Needed: 1,500 bushes a year that turn a sliding square rod, inside a pneumatic swivel drive.

Datum: the bush's rear end, on the shaft axis.
- The rod is hardened steel, 12 mm across flats, with each flat reaching 5.7 mm from its middle and corners on Ø16.6. It slides 125 mm at 500 mm/s and takes up to 26.7 N m both ways. Play between the two: about 1° in all.
- The hollow shaft round it has a Ø24 bore and ends at 20 mm. A ball bearing sits on the shaft from 5.5 to 12.5 mm, and its seat must not swell.
- A 4 x 4 x 16 key fits the shaft's keyway, 1.8 deep, at the top. The keyway runs from 2.5 mm to the shaft's front end.
- A seal behind the bush has two Ø2 pegs, 8.7 mm each side of the axis and 2.5 long.
- In front, a soft ring of Ø26 bore snaps on a neck of Ø25 x 1.2 and may have 2 mm of stub.
- Greased, in compressed air.

Phosphor bronze runs well on hardened steel with little grease, so the bush is turned from bar and its square hole broached.

The hole is 12.1 across, and 0.1 / 5.7 gives the 1° of play. Its corners are nearly sharp, R0.1, and stand clear of the rod's, so only the flats run. At 26.7 N m the four flats carry about 1.8 kN each, or some 17 MPa on average.

A press fit along the whole length would swell the bearing's seat. Only the front 6.5 mm is oversize, at Ø24.04. The rest is Ø23.95 and slips in. The key takes the torque, 2.2 kN at the bush's rim, and sits 2.5 deep in line with a flat, with 3.4 mm of bronze beneath it, thinning to 2.5 mm at its front end, where the front cone runs under it.

The Ø26 stub with its Ø25 neck holds the soft ring. A wide cone in the front end opens to Ø21, and two Ø2.2 holes in the rear face take the seal's pegs.

The model, in FreeCAD:

```python
"""Square bush."""

import FreeCAD as App
import Part
from FreeCAD import Vector
from math import radians, tan

SLIP = 0.05  # play of a pilot, taken off the male side
DRILL_POINT = 140
CUSHION_ID = 26
CUSHION_STUB = 2
CUSHION_NECK_D, CUSHION_NECK_L = 25, 1.2  # the ring's bead snaps into this neck of its stub
SEAL_PEG_R = 8.7
SEAL_PEG_L = 2.5
SEAL_PEG_HOLE = 2.2
SQUARE = 12
KEY_TIGHT = 0.03
BUSH_D, BUSH_L, BUSH_LAND, BUSH_PRESS, BUSH_PLAY, BUSH_CORNER, BUSH_MOUTH = 24, 20, 6.5, 0.04, 0.1, 0.1, 21
BUSH_KEY_W = 4
BUSH_KEY_L = 16
BUSH_KEY_AT = 10.5
BUSH_KEY_DEPTH = 2.5
LENGTH = BUSH_L + CUSHION_STUB
# (radius, z) points, with the chamfers and the neck
BUSH_OUT = [
    (0, 0),
    ((BUSH_D - SLIP) / 2 - 0.5, 0),
    ((BUSH_D - SLIP) / 2, 0.5),
    ((BUSH_D - SLIP) / 2, BUSH_L - BUSH_LAND - 0.5),
    ((BUSH_D + BUSH_PRESS) / 2, BUSH_L - BUSH_LAND),
    ((BUSH_D + BUSH_PRESS) / 2, BUSH_L),
    (CUSHION_NECK_D / 2, BUSH_L),
    (CUSHION_NECK_D / 2, BUSH_L + CUSHION_NECK_L),
    (CUSHION_ID / 2, BUSH_L + CUSHION_NECK_L),
    (CUSHION_ID / 2, LENGTH - 0.3),
    (CUSHION_ID / 2 - 0.3, LENGTH),
    (0, LENGTH),
]


def spun(points):
    """The solid that a closed (radius, z) outline sweeps about Z."""
    outline = Part.makePolygon([Vector(r, 0, z) for r, z in points + points[:1]])
    return Part.Face(outline).revolve(Vector(0, 0, 0), Vector(0, 0, 1), 360)


def point(d):
    """Length of a drill's point."""
    return d / 2 / tan(radians(DRILL_POINT / 2))


def drilled(d, depth):
    """A blind hole from z = 0 upward."""
    hole = Part.makeCylinder(d / 2, depth + 1, Vector(0, 0, -1))
    return hole.fuse(Part.makeCone(d / 2, 0, point(d), Vector(0, 0, depth)))


def keyway(floor, z, length, width):
    """The seat of a key on top of a shaft, about z."""
    r = (width - KEY_TIGHT) / 2
    low = z - (length - width) / 2
    high = z + (length - width) / 2
    a, b = Vector(-r, floor, low), Vector(r, floor, low)
    c, d = Vector(r, floor, high), Vector(-r, floor, high)
    slot = Part.Wire([
        Part.Arc(a, Vector(0, floor, low - r), b).toShape(),
        Part.LineSegment(b, c).toShape(),
        Part.Arc(c, Vector(0, floor, high + r), d).toShape(),
        Part.LineSegment(d, a).toShape(),
    ])
    return Part.Face(slot).extrude(Vector(0, width, 0))


SEAL_PEGS = [(-SEAL_PEG_R, 0), (SEAL_PEG_R, 0)]

bush = spun(BUSH_OUT)

side = SQUARE + BUSH_PLAY
square = Part.makeBox(side, side, LENGTH, Vector(-side / 2, -side / 2, 0))
square = square.makeFillet(BUSH_CORNER, [e for e in square.Edges if e.BoundBox.ZLength > LENGTH / 2])
bush = bush.cut(square)

mouth = (BUSH_MOUTH - SQUARE) / 2
bush = bush.cut(Part.makeCone(SQUARE / 2, BUSH_MOUTH / 2, mouth, Vector(0, 0, LENGTH - mouth)))

bush = bush.cut(keyway(BUSH_D / 2 - BUSH_KEY_DEPTH, BUSH_KEY_AT, BUSH_KEY_L, BUSH_KEY_W))
for x, y in SEAL_PEGS:
    bush = bush.cut(drilled(SEAL_PEG_HOLE, SEAL_PEG_L).translated(Vector(x, y, 0)))

result = bush
Part.show(result)
```
